This is the lowest frame part of a 57 kg indoor robot; 1,500 a year. Datum: robot's axis, y forward, top face 44 mm above the floor.

- Room: 35.5 to 44 mm up, radius 231.
- Pillars, M6 screws from below: (±166, ±102), (0, ±130).
- Suspension blocks at (±157.6, 136): M6 at y ±15 from centre, 4 mm dowels at (-5, -7) and (5, 7).
- Rubber stops, M6: (±122.5, 58).
- Castor brackets, M5: (±125, 150 and 178), (±15, -143 and -173).
- Battery strap and hatch, M5: (±14, ±91), (±32, ±91).
- Skirt bushes, M5: radius 215, every 60 degrees from 30.
- Castors sweep radius 48 about (±58, 170) and (±85, -158).
- These leave downward: battery, 170 x 156, in a tray 175 wide whose side lips stand in the window, central; tyres, |x| over 162, |y| to 83; brakes, over 145, to 45; axle clamps, over 108, to 27.
- Load: 280 N on any castor.

Nearly everything screws into this plate, and there is little room for nuts beneath it. I take 8 mm S235, which gives M5 and M6 threads 1.3 to 1.6 diameters of depth. The outline is laser cut, so the many openings need no tool. The holes are drilled and tapped, the edges deburred, and the plate is zinc plated. The four dowel holes are drilled undersize and reamed to 4 H7 after plating, because a hole that is only drilled would leave the dowels loose.

The battery window is 177 x 162 mm. Each wheel opening steps inward from 158 to 143 to 106 mm, following tyre, brake and clamp, so no more steel is lost than the wheel needs. The castor notches have a 50 mm radius and run out to the rim.

The web between a rear notch and the battery window is 27 mm wide. A castor load of 280 N, 85 mm off centre, makes 23.8 N m. If one web took it all, it would see 23,800 / (27 x 8² / 6) = 83 MPa, against a yield of 235.

The model, in FreeCAD:

```python
"""Base plate. The battery and each wheel with its axle come out downward through it."""

import math
import FreeCAD as App
import Part
from FreeCAD import Vector

SIDES = (-1, 1)
CLEAR = {3: 3.4, 4: 4.5, 5: 5.5, 6: 6.6}  # clearance holes, ISO 273 medium
SKIRT_SCREW_R = 215
SKIRT_SCREW_ANGLES = (30, 90, 150)
BASE_Z, BASE_T, PLATE_R = 36, 8, 229
WHEEL_NOTCH, BRAKE_NOTCH, AXLE_NOTCH = (158, 88), (143, 50), (106, 30)  # inner edge and half length
SWING_X = 140.5
SWING_T = 8
SWING_Y = 136
CARRIER_W = 28
CARRIER_X = SWING_X - (SWING_T + CARRIER_W) / 2
BUSH_FLANGE_T = 1
PIN_END_PLAY = 0.2
SWING_BLOCK, SWING_BLOCK_SCREWS, SWING_BLOCK_DOWELS, DOWEL = (24, 42, 32), [(0, -15), (0, 15)], [(-5, -7), (5, 7)], (4, 12)
SWING_BLOCK_X = SWING_X + (SWING_T + PIN_END_PLAY + SWING_BLOCK[0]) / 2 + BUSH_FLANGE_T
DROOP_STOPS = [(s * CARRIER_X, 58) for s in SIDES]
MID_PILLAR_Y = 130
PILLARS = [(sx * 166, sy * 102) for sx in SIDES for sy in SIDES] + [(0, s * MID_PILLAR_Y) for s in SIDES]
CASTOR_X = 58
CASTOR_Y = 170
CASTOR_ROOM_R = 50
REAR_CASTOR_X, REAR_CASTOR_Y = 85, -158
REAR_CASTORS, FRONT_CASTORS = ([(s * x, y) for s in SIDES] for x, y in ((REAR_CASTOR_X, REAR_CASTOR_Y), (CASTOR_X, CASTOR_Y)))
CASTORS = REAR_CASTORS + FRONT_CASTORS
HAT_SCREWS = [(s * 125, y) for s in SIDES for y in (-20, 8)]
REAR_HAT_SCREWS = (30, 30)
BATTERY = (170, 156, 150)
STRAP_L = 200
BATTERY_WINDOW = (BATTERY[0] + 7, BATTERY[1] + 6)
STRAP_SCREWS, HATCH_SCREWS = ([(s * x, t * (STRAP_L / 2 - 9)) for s in SIDES for t in SIDES] for x in (14, 32))


def polar(r, angle):
    return r * math.cos(math.radians(angle)), r * math.sin(math.radians(angle))


def grid(dx, dy, centre=(0, 0)):
    return [(centre[0] + sx * dx / 2, centre[1] + sy * dy / 2) for sx in SIDES for sy in (SIDES if dy else (0,))]


def round_holes(points, d):
    return [Part.makeCylinder(d / 2, BASE_T, Vector(x, y, BASE_Z)) for x, y in points]


def upright_edges(shape):
    return [e for e in shape.Edges if abs(e.CenterOfMass.z - BASE_Z - BASE_T / 2) < 0.1]


def rounded_block(length, width, r, centre=(0, 0)):
    corner = Vector(centre[0] - length / 2, centre[1] - width / 2, BASE_Z)
    block = Part.makeBox(length, width, BASE_T, corner)
    return block.makeFillet(r, upright_edges(block))


def castor_room(x, y):
    """Round towards the middle of the plate, open at its rim."""
    r, out = CASTOR_ROOM_R, math.copysign(1, y)
    a, b = Vector(x - r, y, BASE_Z), Vector(x + r, y, BASE_Z)
    c, d = Vector(x + r, y + out * 2 * r, BASE_Z), Vector(x - r, y + out * 2 * r, BASE_Z)
    wire = Part.Wire([
        Part.Arc(a, Vector(x, y - out * r, BASE_Z), b).toShape(),
        Part.LineSegment(b, c).toShape(),
        Part.LineSegment(c, d).toShape(),
        Part.LineSegment(d, a).toShape(),
    ])
    return Part.Face(wire).extrude(Vector(0, 0, BASE_T))


SKIRT_SCREWS = [polar(SKIRT_SCREW_R, a) for a in SKIRT_SCREW_ANGLES]


def both_halves(points):
    return points + [(-x, -y) for x, y in points]


def at_each(centres, points):
    return [(cx + x, cy + y) for cx, cy in centres for x, y in points]


HAT_FEET, SWING_BLOCKS = at_each([(0, CASTOR_Y)], HAT_SCREWS), grid(2 * SWING_BLOCK_X, 0, (0, SWING_Y))
REAR_HAT_FEET = grid(*REAR_HAT_SCREWS, (0, REAR_CASTOR_Y))
DOWELS = at_each(SWING_BLOCKS, SWING_BLOCK_DOWELS)

plate = Part.makeCylinder(PLATE_R, BASE_T, Vector(0, 0, BASE_Z))
for x, y in (WHEEL_NOTCH, BRAKE_NOTCH, AXLE_NOTCH):
    for centre in grid(2 * x + 100, 0):
        plate = plate.cut(rounded_block(100, 2 * y, 4, centre))
plate = plate.cut(rounded_block(*BATTERY_WINDOW, 3))
for x, y in CASTORS:
    plate = plate.cut(castor_room(x, y))

# corners where the notches and the castor rooms meet the rim
rim_corners = [e for e in upright_edges(plate) if math.hypot(e.CenterOfMass.x, e.CenterOfMass.y) > PLATE_R - 0.1]
plate = plate.makeFillet(3, rim_corners)

holes = round_holes(PILLARS, CLEAR[6])
holes += round_holes(at_each(SWING_BLOCKS, SWING_BLOCK_SCREWS) + DROOP_STOPS, 6)
holes += round_holes(DOWELS, DOWEL[0])
holes += round_holes(REAR_HAT_FEET + HAT_FEET + STRAP_SCREWS + HATCH_SCREWS + both_halves(SKIRT_SCREWS), 5)
plate = plate.cut(Part.makeCompound(holes))

result = plate
Part.show(result)
```
